- Job: closes the rear of a servo motor over its encoder, against water jets and knocks.
- Datum: joint face to the encoder housing, z = 0, rearward; shaft axis; Y up.
- Housing: 96 square, with flats 59 wide between corner channels that a long key passes along.
- Two M5 x 16 cap screws at R50, 60° and 240°; the housing's thread is 11 deep.
- Two Ø2.5 dowels at Y ±42.2 stand 3 out of the housing.
- Seal: a 1.2 round cord, on a line made of an R41.8 circle and four bays that reach 45.3 from the axis. The bays span X ±17.8 at top and bottom, Y −17.8 to 26.3 at −X, and Y −26.3 to 17.8 at +X. Corners are R2.5.
- Inside: encoder Ø56, ending at z 24; its harness bends forward on the −X side.
- Room: 31.5 behind the joint, which makes the motor 252 long with its shaft end.
- 20,000 a year.

A thin closed shell with a flat sealing face suits die casting in A380. Only the joint face, holes and groove are machined.

The cover is 31.5 mm deep. With a 3.5 mm end wall that leaves 4 mm behind the encoder's middle. The harness needs the full width at the sides. Above and below nothing does, so there the cover steps in to 68 mm behind a 9.5 mm flange. The walls there are a little over 3 mm and still clear the encoder by about 2.5 mm. All walls have 2° of draft.

The seal's groove is 1.5 wide and 0.95 deep, which squeezes the cord by 0.25 mm, or 21 %, while the faces meet metal on metal. The screws sit in notches at z 6.5, so 9.5 mm of each reaches into the housing.

The end is gently arched, and a shallow band crosses it.

CAD program (build123d, mm):

```python
"""Encoder cover."""

import math
from functools import cache
from build123d import *

FLANGE = 96
LOBE = 59  # width of each flat between the channels
CHANNEL_R = 8
EDGE_R = 2
SCREW_CIRCLE_R = 50  # body screws stand in the corners of the flats, like a pinwheel
TIE_ANGLE, HOUSING_ANGLE = 60, 30
DOWEL_HOLE = 2.6
DOWEL_ROOM = 4
DOWEL_LEAD = 0.2
COVER_DOWEL_R = 42.2  # inside the cover's seal
REGISTER_D = 82
COVER_LEN = 31.5
STOCK = 0.5  # left on faces that are machined
ROOM_R = REGISTER_D / 2 - STOCK
BAY_REACH = 44
BAY_OPEN, BAY_NOTCH = 25, 16.5  # a bay's side at a free corner, and at one that holds a screw
HOUSING_BAYS = [(BAY_NOTCH, BAY_NOTCH), (BAY_NOTCH, BAY_OPEN)] * 2
BOSS_R = 4.4  # round the screws that pass the room
ROOM_CORNER_R = 2.5
DOWEL_PAD, COVER_PAD_REACH = (-3, 3), 39.8
PIN_DRAFT = 2
CORING = 0.96  # pins that only lighten a corner stand this share of the screw circle out
NOTCH_R = 5.25
HOUSING_NOTCH_FROM = 19.5
CORD_GROOVE_W = 1.5
CORD_GROOVE_DEPTH = 0.95
CORD_LAND = 1.3
COVER_INSET, COVER_DRAFT = 0.4, 2
COVER_CROWN_R = 530  # its end is gently arched from side to side
COVER_NARROW = 68  # across its stepped-in sides
COVER_FLANGE_T, COVER_SCREW_SEAT, COVER_HOLE = 9.5, 6.5, 5.3
COVER_WALL, COVER_END_WALL, COVER_FLANGE_ROOM = 3, 3.5, 4.5
COVER_EDGE_R, COVER_STEP_R, COVER_END_R = 1.5, 1, 0.5
BAND_X, BAND_W, BAND_DEPTH = 7.5, 16, 0.8
UP = (Align.CENTER, Align.CENTER, Align.MIN)


def polar(r, angle):
    return r * math.cos(math.radians(angle)), r * math.sin(math.radians(angle))


def circle_of(r, count, start=0):
    return [polar(r, start + k * 360 / count) for k in range(count)]


def on(z, places):
    return [(x, y, z) for x, y in places]


HOUSING_PLACES = circle_of(SCREW_CIRCLE_R, 4, HOUSING_ANGLE)
COVER_PLACES = circle_of(SCREW_CIRCLE_R, 2, TIE_ANGLE)
COVER_DOWEL_PLACES = circle_of(COVER_DOWEL_R, 2, 270)
FLIP = Rot(0, 180, 0)


def section(points):
    """A half section for a revolve about Z, from (r, z) or (r, z, corner radius)."""
    with BuildSketch(Plane.XZ) as profile:
        with BuildLine():
            Polyline(*[p[:2] for p in points], close=True)
        make_face()
        for radius in sorted({p[2] for p in points if len(p) == 3}):
            fillet([v for v in profile.vertices() if any(p[2:] == (radius,) and math.dist(p[:2], (v.X, v.Y)) < 1e-4 for p in points)], radius)
    return profile.sketch


def outline_of(points):
    """A flat outline from (x, y) or (x, y, corner radius)."""
    return Plane.XZ.location.inverse() * section(points)


def drafted(sketch, start, end, angle, end_r=0):
    """The sketch drawn from height start to end, narrowing by the draft angle, its far edge rounded."""
    with BuildPart() as prism:
        extrude(sketch, abs(end - start), dir=(0, 0, 1))
        draft(prism.faces().sort_by(Axis.Z)[1:-1], Plane.XY, angle)
        if end_r:
            fillet(prism.faces().sort_by(Axis.Z)[-1].edges(), end_r)
        if end < start:
            mirror(about=Plane.XY, mode=Mode.REPLACE)
    return Pos(0, 0, start) * prism.part


def core_pin(d, depth, blind=True):
    """What a tapered die pin leaves below z = 0."""
    tip = d / 2 - depth * math.tan(math.radians(PIN_DRAFT))
    with BuildPart() as pin:
        revolve(section([(0, 0), (d / 2, 0), (tip, -depth, 0.8) if blind else (tip, -depth), (0, -depth)]), Axis.Z)
    return pin.part


def point_of(d):
    return d / 2 / math.tan(math.radians(59))


def drilled_hole(d, depth, lead=0):
    """A blind hole below z = 0, with the drill's point."""
    mouth = [(d / 2 + lead, 0), (d / 2, -lead)] if lead else [(d / 2, 0)]
    with BuildPart() as hole:
        revolve(section([(0, 0), *mouth, (d / 2, -depth), (0, -depth - point_of(d))]), Axis.Z)
    return hole.part


def dowel_hole():
    """The drilled hole that goes over a dowel's free end."""
    return drilled_hole(DOWEL_HOLE, DOWEL_ROOM, DOWEL_LEAD)


def turned(corners, angle):
    c, s = polar(1, angle)
    return [(x * c - y * s, x * s + y * c, *r) for x, y, *r in corners]


def body_corners(inset=0, on_flat=()):
    """Corners of the body's section, with their radii."""
    flat, side = FLANGE / 2 - inset, LOBE / 2 - inset
    quarter = [*on_flat, (flat, side, EDGE_R - inset), (side, side, CHANNEL_R + inset), (side, flat, EDGE_R - inset)]
    return [p for k in range(4) for p in turned(quarter, 90 * k)]


def room_outline(bays, pads=(), bosses=(), inset=0, narrow=0):
    """The room in a casting. pads: (flat, (from, to), reach) of thicker wall, flat 0 on top."""
    with BuildSketch() as room:
        Circle(ROOM_R - inset)
        for flat, (left, right) in enumerate(bays):
            with Locations(Rot(0, 0, 90 * flat) * Pos((right - left) / 2, 0)):
                Rectangle(left + right - 2 * inset, BAY_REACH - inset, align=(Align.CENTER, Align.MIN))
        if bosses:
            with Locations(*bosses):
                Circle(BOSS_R + inset, mode=Mode.SUBTRACT)
        if narrow:
            Rectangle(FLANGE, narrow, mode=Mode.INTERSECT)
        for flat, (a, b), reach in pads:
            low, rise = reach - inset, BAY_REACH - reach + 1
            with Locations(Rot(0, 0, 90 * flat)):
                Polygon((a, low), (b, low), (b + rise, low + rise), (a - rise, low + rise), align=None, mode=Mode.SUBTRACT)
        fillet(room.vertices(), ROOM_CORNER_R)
    return room.sketch


def notch_corners(start, hand):
    """The notch for a screw's head in the right (hand 1) or left (-1) corner of the top flat; it meets the flat at start."""
    x, y = polar(SCREW_CIRCLE_R, TIE_ANGLE)
    dx, dy = x - start, y - FLANGE / 2
    lean = math.atan2(dy, dx) - math.asin(NOTCH_R / math.hypot(dx, dy))
    floor, out = y - NOTCH_R, FLANGE / 2 + 3
    along = lambda height: start + (height - FLANGE / 2) / math.tan(lean)
    corners = [(along(out), out), (along(floor), floor, NOTCH_R), (LOBE / 2 + 3, floor), (LOBE / 2 + 3, out)]
    return [(hand * p[0], *p[1:]) for p in corners[::hand]]


def notch(start, hand, floor, top):
    """That notch as the die forms it, opening toward the rear."""
    flare = (top - floor) * math.tan(math.radians(PIN_DRAFT))
    with BuildSketch() as mouth:
        add(outline_of(notch_corners(start, hand)))
        offset(amount=flare, kind=Kind.INTERSECTION)
    return drafted(mouth.sketch, top, floor, PIN_DRAFT, 0.8)


COVER_PADS = [(0, DOWEL_PAD, COVER_PAD_REACH), (2, DOWEL_PAD, COVER_PAD_REACH)]


def crowned(solid, top, edge_r):
    """The solid with its end arched across X, top high in the middle, and that end's edge rounded."""
    with BuildPart() as arched:
        add(solid)
        with BuildSketch(Plane.XZ):
            with Locations((0, top - COVER_CROWN_R)):
                Circle(COVER_CROWN_R)
        extrude(amount=FLANGE, both=True, mode=Mode.INTERSECT)
        fillet(arched.faces().sort_by(Axis.Z)[-1].edges(), edge_r)
    return arched.part


@cache
def encoder_cover_casting():
    top = COVER_LEN + 1
    step = COVER_NARROW / 2 - (top - COVER_FLANGE_T) * math.tan(math.radians(COVER_DRAFT))
    with BuildPart() as block:
        add(drafted(outline_of(body_corners(COVER_INSET)), -STOCK, top, COVER_DRAFT))
        with PolarLocations(0, 2):  # top and bottom step in behind the flange
            add(drafted(outline_of([(-FLANGE, step), (FLANGE, step), (FLANGE, FLANGE), (-FLANGE, FLANGE)]), top, COVER_FLANGE_T, COVER_DRAFT, COVER_EDGE_R), mode=Mode.SUBTRACT)
        fillet([e for e in block.edges() if COVER_FLANGE_T + 2 < e.center().Z < top - 2 and abs(abs(e.center().Y) - COVER_NARROW / 2) < 0.6], COVER_STEP_R)
    room = drafted(room_outline(HOUSING_BAYS, inset=2 * COVER_INSET, narrow=COVER_NARROW - 2 * COVER_WALL), 0, top, COVER_DRAFT)
    with BuildPart() as cover:
        add(crowned(block.part, COVER_LEN, COVER_END_R))
        with BuildSketch(Plane.XZ.offset(-FLANGE / 2)):  # the band across its end
            with Locations((BAND_X, COVER_LEN)):
                Trapezoid(BAND_W + 1, 2 * BAND_DEPTH, 60, rotation=180)
        extrude(amount=FLANGE, mode=Mode.SUBTRACT)
        with PolarLocations(0, 2):
            add(notch(HOUSING_NOTCH_FROM, 1, COVER_SCREW_SEAT, COVER_FLANGE_T + 0.5), mode=Mode.SUBTRACT)
        add(drafted(room_outline(HOUSING_BAYS, COVER_PADS, inset=COVER_INSET), -STOCK, COVER_FLANGE_ROOM, COVER_DRAFT, 1), mode=Mode.SUBTRACT)
        add(crowned(room, COVER_LEN - COVER_END_WALL, 1), mode=Mode.SUBTRACT)
        with Locations(*on(COVER_SCREW_SEAT, COVER_PLACES)):
            add(core_pin(COVER_HOLE - 0.5, COVER_SCREW_SEAT + STOCK, blind=False), mode=Mode.SUBTRACT)
        for places, depth in ((HOUSING_PLACES[::2], 25), (HOUSING_PLACES[1::2], 7)):  # lighten the corners from the front
            with Locations(*[Pos(CORING * x, CORING * y, -STOCK) * FLIP for x, y in places]):
                add(core_pin(5, depth), mode=Mode.SUBTRACT)
    return cover.part


def cord_line():
    """The cover's seal runs inside all screws and notches, and outside the dowels."""
    return room_outline(HOUSING_BAYS, inset=-CORD_LAND)


with BuildPart() as cover:
    add(encoder_cover_casting())
    split(bisect_by=Plane.XY, keep=Keep.TOP)
    with Locations(*COVER_PLACES):
        Cylinder(COVER_HOLE / 2, COVER_FLANGE_T, align=UP, mode=Mode.SUBTRACT)
    with Locations(*[Pos(x, y) * FLIP for x, y in COVER_DOWEL_PLACES]):
        add(dowel_hole(), mode=Mode.SUBTRACT)
    with BuildSketch():  # the seal's groove
        offset(cord_line(), CORD_GROOVE_W / 2)
        offset(cord_line(), -CORD_GROOVE_W / 2, mode=Mode.SUBTRACT)
    extrude(amount=CORD_GROOVE_DEPTH, mode=Mode.SUBTRACT)

result = cover.part
```
